This block holds the drive end of a ball screw on a small router's frame and takes its whole thrust, 3,250 N either way, 25 mm above the frame. From its drive-side face, a pair of 28 mm bearings lies between 2 and 18 mm deep, followed by a 24 by 5 mm seal on a 15 mm collar that ends 25 mm deep, where the 16 mm screw begins; a cover with a 27.94 mm spigot closes the drive side with four M4 screws on a 25 mm square, which reach 5.3 mm in. The frame offers M6 bolts 46 mm apart, 6 and 19 mm from that face, or M5 screws parallel to the axis, 46 mm apart, at axis height and 18 mm below; a table passes 45 mm above the frame, and 60,000 blocks are needed a year.

The bearing seat must keep its fit when warm, so I choose steel, C45, which expands with the bearings. The block is forged with its bore sunk, then machined all over; the 28 H7 seat and the 24 mm seal seat are bored in one clamping so that they share an axis.

The bearings stop on the step between the two seats. Less the chamfers and the bearing's shield recess, they touch over about 107 mm², so 3,250 N presses with 30 MPa. Behind the seal a 1.5 mm land remains, with a 17 mm hole that clears the collar by 1 mm all round.

The block is 60 wide, 25 long and 43 high, which leaves 4 mm of steel over the bore and 2 mm under the table. Its sides drop to 32.5 mm, where the M6 heads sit in shallow counterbores. The M4 threads are 8 mm deep, with 1.7 mm of wall to the bore. The upright and axial holes cross, so only one set can be used at a time.

The model, in build123d:

```python
"""Fixed housing. BK12. The cover's face lies at z = 0; 28 H7 seat for two 7001 bearings, then the seal's seat.

Y is up from the screw's axis, so the frame lies at y = -25.
"""

import math
from build123d import *

EDGE = 0.5  # chamfers and lead-ins
SMALL_EDGE = 0.3
M4 = (4, 0.7)
DRILL_POINT = 140
BLOCK_W, BLOCK_H, AXIS_H, SHOULDER_H, CROWN_W, BLOCK_CORNER = 60, 43, 25, 32.5, 34, 0.8
FIXED_L = 25
FOOT_PITCH, FOOT_ROWS, FOOT_HOLE_D, FOOT_BORE_D, FOOT_BORE_L = 46, 13, 6.6, 10.8, 1.5
AXIAL_HOLE_D, AXIAL_HOLE_DROP = 5.5, 18
SHAFT_HOLE_D = 17
COVER_PITCH = 25
COVER_THREAD_L = 8
COVER_DRILL_L = 10.5
COLLAR_L = 7
SEAL_D = 24
SEAL_LAND = 1.5
FIXED_BEARING_D = 28
HANGING = (Align.CENTER, Align.CENTER, Align.MAX)
AXIAL_HOLES = [(side * FOOT_PITCH / 2, y) for side in (-1, 1) for y in (0, -AXIAL_HOLE_DROP)]
COVER_HOLES = [(x * COVER_PITCH / 2, y * COVER_PITCH / 2) for x, y in ((-1, -1), (-1, 1), (1, 1), (1, -1))]
FIXED_ROWS = [(FIXED_L - FOOT_ROWS) / 2, (FIXED_L + FOOT_ROWS) / 2]
FIXED_SEAT_L = FIXED_L - COLLAR_L


def turned(outline):
    """A (radius, z) outline revolved about Z."""
    with BuildPart() as solid:
        with BuildSketch(Plane.XZ):
            Polygon(*outline, align=None)
        revolve(axis=Axis.Z)
    return solid.part


def tapped_hole(thread, thread_l, drill_l):
    """A blind tapped hole down from z = 0, with its countersink and the drill's point."""
    r, core = thread[0] / 2, (thread[0] - thread[1]) / 2
    point = core / math.tan(math.radians(DRILL_POINT / 2))
    return turned([(0, 0), (r + SMALL_EDGE, 0), (r, -SMALL_EDGE), (r, -thread_l), (core, -thread_l), (core, -drill_l), (0, -drill_l - point)])


def through_hole(d, length, edge):
    """A hole up from z = 0, chamfered at both mouths."""
    return turned([(0, 0), (d / 2 + edge, 0), (d / 2, edge), (d / 2, length - edge), (d / 2 + edge, length), (0, length)])


def block_outline():
    """Clockwise from the top, with its outer corners chamfered."""
    w, crown, top, shoulder, c = BLOCK_W / 2, CROWN_W / 2, BLOCK_H - AXIS_H, SHOULDER_H - AXIS_H, BLOCK_CORNER
    half = [(crown - c, top), (crown, top - c), (crown, shoulder), (w - c, shoulder), (w, shoulder - c), (w, c - AXIS_H), (w - c, -AXIS_H)]
    return half + [(-x, y) for x, y in reversed(half)]


def bearing_block(length, rows, bore):
    axial_hole = through_hole(AXIAL_HOLE_D, length, SMALL_EDGE)
    with BuildPart() as block:
        with BuildSketch():
            Polygon(*reversed(block_outline()), align=None)
        extrude(amount=length)
        chamfer(block.edges().filter_by(Plane.XY), SMALL_EDGE)
        add(bore, mode=Mode.SUBTRACT)
        with Locations(*[Location((side * FOOT_PITCH / 2, SHOULDER_H - AXIS_H, z), (-90, 0, 0)) for side in (-1, 1) for z in rows]):
            Cylinder(FOOT_HOLE_D / 2, SHOULDER_H, align=HANGING, mode=Mode.SUBTRACT)  # for ISO 4762 M6
            Cylinder(FOOT_BORE_D / 2, FOOT_BORE_L, align=HANGING, mode=Mode.SUBTRACT)
        with Locations(*AXIAL_HOLES):
            add(axial_hole, mode=Mode.SUBTRACT)
    return block.part


seat, seal, floor = FIXED_BEARING_D / 2, SEAL_D / 2, FIXED_L - SEAL_LAND
bore = turned([(0, 0), (seat + EDGE, 0), (seat, EDGE), (seat, FIXED_SEAT_L), (seal + SMALL_EDGE, FIXED_SEAT_L), (seal, FIXED_SEAT_L + SMALL_EDGE), (seal, floor),
               (SHAFT_HOLE_D / 2, floor), (SHAFT_HOLE_D / 2, FIXED_L - SMALL_EDGE), (SHAFT_HOLE_D / 2 + SMALL_EDGE, FIXED_L), (0, FIXED_L)])
block, cover_hole = bearing_block(FIXED_L, FIXED_ROWS, bore), tapped_hole(M4, COVER_THREAD_L, COVER_DRILL_L)
with BuildPart() as housing:
    add(block)
    with Locations(*[Location(at, (180, 0, 0)) for at in COVER_HOLES]):
        add(cover_hole, mode=Mode.SUBTRACT)

result = housing.part
```
